A gripper lowers PCR plates into a tray, onto a block with 96 tapered wells. The plate may arrive 3 mm off along its length. Design the guide that brings it within 2 mm, after which the wells centre it. Two guides stand at each end of the plate, fixed in the tray's wall.

Take the wall's inner face as datum, at the axis of a reamed 4 mm hole. The skirt of a centred plate passes 5.2 mm in front of this face, moving straight down. The wall is glass-filled PPS, 2.1 mm thick, with 2.7 mm free behind it. The tray's floor lies 4.7 mm below the axis and its top edge 9.5 mm above. The block's top lies 6.5 mm above the axis, and the tubes' tips end about 1 mm above the skirt's lower edge.

Allow for 10 N from the gripper. Dew, 70% ethanol and dilute bleach reach the part. With four in each module, we need 4,000 a year.

The plate needs a sloping surface that starts more than 3 mm from its skirt and ends less than 2 mm from it. A round stud would do this at any angle, but it could reach no further above the axis than the 4.7 mm it has down to the floor, and the slope is needed higher. The head is therefore round only below and runs up to a straight top edge, and the stud has to be set upright. Its stem is turned and its head milled from stainless 316L bar, which needs no coating against dew and ethanol. Stainless 303 cuts more freely, but dilute bleach pits it. Even from 316L, bleach must be rinsed off with water.

The head is 3.2 mm thick, sits 0.1 mm off the wall and leaves 1.9 mm to a centred skirt. Its 1.5 mm chamfer starts 3.4 mm away, far enough out for a plate that is 3 mm off. The tubes' tips land on the block while the skirt's edge is 5.5 mm above the axis, 1.25 mm over the top of a round head 8.5 mm across, which would never catch it. The head therefore reaches 8 mm above the axis, 1.5 mm short of the tray's top edge. The slope along its top ends 6.5 mm above the axis, level with the block's top, so the skirt is within 2 mm while the tips are still 1 mm over the block. At 8.5 mm across, the head reaches 4.25 mm below the axis and stays above the tray's floor.

The stem is knurled to 4.3 mm and set with heat into the 4 mm hole, so the knurl bites 0.15 mm a side. A 4.04 mm knurl would bite only 0.02 mm, too little for the softened PPS to fill it, and the stud might work loose. The stem is 3.5 mm long, so it passes right through the wall and ends 1.3 mm behind it, within the free space. A 0.3 mm chamfer starts it in the hole.

CAD program (build123d, mm):

```python
"""Guide stud, stainless 316L. Leads the plate's skirt toward the wells.

Origin on the stem's axis at the back of the head, 0.1 mm in front of the wall's inner face; +Z points to the plate, +Y up.
"""

from math import radians, tan
from build123d import *

UP = (0, 0, 1)
DOWN = (0, 0, -1)
BASE = (Align.CENTER, Align.CENTER, Align.MIN)


def rod(d, length, at=(0, 0, 0), way=UP, mode=Mode.ADD, draft=0):
    with Locations(Plane(at, z_dir=way)):
        Cone(d / 2, d / 2 - length * tan(radians(draft)), length, align=BASE, mode=mode) if draft else Cylinder(d / 2, length, align=BASE, mode=mode)


STUD = (8.5, 3.2, 1.5, 4.3, 3.5)  # head's width, thickness and lead-in; knurled stem and its length
HEAD_TOP = 8  # above the stem's axis: the lead-in ends level with the block's top

with BuildPart() as p:
    with BuildSketch():  # round below, straight on top
        Circle(STUD[0] / 2)
        Rectangle(STUD[0], HEAD_TOP, align=(Align.CENTER, Align.MIN))
    extrude(amount=STUD[1])
    chamfer(faces().sort_by(Axis.Z)[-1].edges(), STUD[2])
    rod(STUD[3], STUD[4], way=DOWN)
    chamfer(faces().sort_by(Axis.Z)[0].edges(), 0.3)

result = p.part
```
